A robot's power electronics, about 3.2 kg, stand on this shelf. Datum: the robot's centre; mm.

- Upper face 471 above the floor. Battery straps end 452 up.
- Posts on the diagonals, 38 wide, inner faces 289 out, tapped M5 at 487 up, 9 to either side.
- M4 devices, fixed from above (middle; screws along x): contactor (-125, -120) ±34; relay (125, 120) ±41; converter (125, -120) ±44; breaker (-125, 186) ±34; fuse block (0, 76) ±61; shunt (-125, 120) ±41; hand converter (80, 0) ±34; sensor fuses (-20, 0) ±36. Along y: charger fuse (-192, 116) ±26.
- Four wheel drivers, 160 out, ±61 along each side.
- Circuit board (0, -76): M3 at ±71, ±34.
- Cable bushes for 24 mm holes at (192, 84) and (-192, -84).
- Panels 238 out; 6 mm cables run down inside them.
- Quantity: one yearly.

With 3.2 kg to carry, 3.04 mm sheet is ample. It is 5052-H32, laser-cut and bent on the brake. A tab 36 mm wide turns up at each corner and lies flat on its post, held by two M5 screws, so the shelf needs no brackets.

Only about 16 mm remain between the shelf and the battery straps, too little for a spanner. The 26 device screws therefore go into self-clinching M4 nuts, pressed into 5.4 mm holes from below before the shelf goes in. The board's four M3 screws are lighter, and six turns of thread in the sheet itself hold them.

The shelf is 424 mm across, so 26 mm stay open to each panel for the cables. Two 24 mm holes take the bushes for those that pass through.

The part in CadQuery (millimetres):

```python
"""Lower shelf."""

import math
import cadquery as cq

CLEARANCE = {2: 2.4, 2.5: 2.9, 3: 3.4, 4: 4.5, 5: 5.5, 6: 6.6, 8: 9}  # ISO 273 medium
CLINCH_HOLE = 5.4  # self-clinching nut M4
HEAD_BUSH_HOLE = 24  # rubber cable bushes
SKIN = 1.9
SHEET = 3.04


def at(x, y, turn=0):
    return cq.Location((x, y, 0), (0, 0, 1), turn)


WHEELS = {"front right": 0, "rear right": 90, "rear left": 180, "front left": 270}
HALF = 240
CORNER_FLAT = 46
CORNER = HALF * math.sqrt(2) - CORNER_FLAT / 2
SHELF_Z = 468
POST = (38.1, 25.4)
SHELF_HALF = 212
POST_FACE = CORNER - SKIN
CORNERS = {"front": -45, "right": 45, "rear": 135, "left": 225}
TAB_WIDTH, TAB_HEIGHT, TAB_SCREW = 36, 30, 19
DEVICE_EAR = 12
# places and length of each device
LOWER_DEVICES = {
    "Wheel driver": ([at(0, 0, turn) * at(0, -160) for turn in WHEELS.values()], 110),
    "Contactor": ([at(-125, -120)], 56),
    "Safety relay": ([at(125, 120)], 70),
    "Converter": ([at(125, -120)], 76),
    "Breaker": ([at(-125, 186, 180)], 56),
    "Fuse block": ([at(0, 76)], 110),
    "Shunt regulator": ([at(-125, 120)], 70),
    "Hand converter": ([at(80, 0)], 56),
    "Charger fuse": ([at(-192, 116, 90)], 40),
    "Sensor fuse block": ([at(-20, 0)], 60),
}
POWER_BOARD = (150, 76)
POWER_SEAT = (0, -76)
BOARD_INSET = 4
BOARD_SCREW = 3
BATTERY_WAY = (192, 84)
SENSOR_WAY = (-192, -84)


def mirrored(points):
    """A whole outline from its right half."""
    return [*points, *((-x, y) for x, y in reversed(points))]


def octagon(half_x, half_y, cut):
    """A rectangle whose corners are cut off along |x| + |y| = cut."""
    return mirrored([(cut - half_y, -half_y), (half_x, half_x - cut), (half_x, cut - half_x), (cut - half_y, half_y)])


def shelf_nuts(devices):
    return [
        (place * at(side * (length + DEVICE_EAR) / 2, 0)).toTuple()[0][:2]
        for places, length in devices.values()
        for place in places
        for side in (-1, 1)
    ]


def board_screws(size, seat):
    x, y = size[0] / 2 - BOARD_INSET, size[1] / 2 - BOARD_INSET
    return [(seat[0] + i * x, seat[1] + j * y) for i in (-1, 1) for j in (-1, 1)]


def bent_tab(reach, z):
    """A tab bent up at a post, with an inner radius of one thickness."""
    return (
        cq.Workplane("YZ")
        .polyline([
            (-reach, z + TAB_HEIGHT),
            (-reach, z),
            (20 - reach, z),
            (20 - reach, z + SHEET),
            (SHEET - reach, z + SHEET),
            (SHEET - reach, z + TAB_HEIGHT),
        ])
        .close()
        .extrude(TAB_WIDTH / 2, both=True)
        .edges(cq.selectors.NearestToPointSelector((0, -reach, z)))
        .fillet(2 * SHEET)
        .edges(cq.selectors.NearestToPointSelector((0, SHEET - reach, z + SHEET)))
        .fillet(SHEET)
        .faces("<Y")
        .workplane(origin=(0, -reach, z + TAB_SCREW))
        .pushPoints([(-9, 0), (9, 0)])
        .hole(CLEARANCE[5])
    )


def shelf(z, devices, bush_hole, ways, screws):
    """A shelf with a tab bent up at each post, and holes for the looms."""
    reach = POST_FACE - POST[1]
    plate = (
        cq.Workplane("XY", origin=(0, 0, z))
        .polyline(octagon(SHELF_HALF, SHELF_HALF, (reach - 16) * math.sqrt(2)))
        .close()
        .extrude(SHEET)
        .faces(">Z")
        .workplane(origin=(0, 0, z + SHEET))
        .pushPoints(ways)
        .hole(bush_hole)
        .pushPoints(shelf_nuts(devices))
        .hole(CLINCH_HOLE)
        .pushPoints(screws)
        .hole(BOARD_SCREW)
    )
    tab = bent_tab(reach, z)
    for turn in CORNERS.values():
        plate = plate.union(tab.rotate((0, 0, 0), (0, 0, 1), turn))
    return plate


LOWER_WAYS = (HEAD_BUSH_HOLE, [BATTERY_WAY, SENSOR_WAY])

result = shelf(SHELF_Z, LOWER_DEVICES, *LOWER_WAYS, board_screws(POWER_BOARD, POWER_SEAT))
```
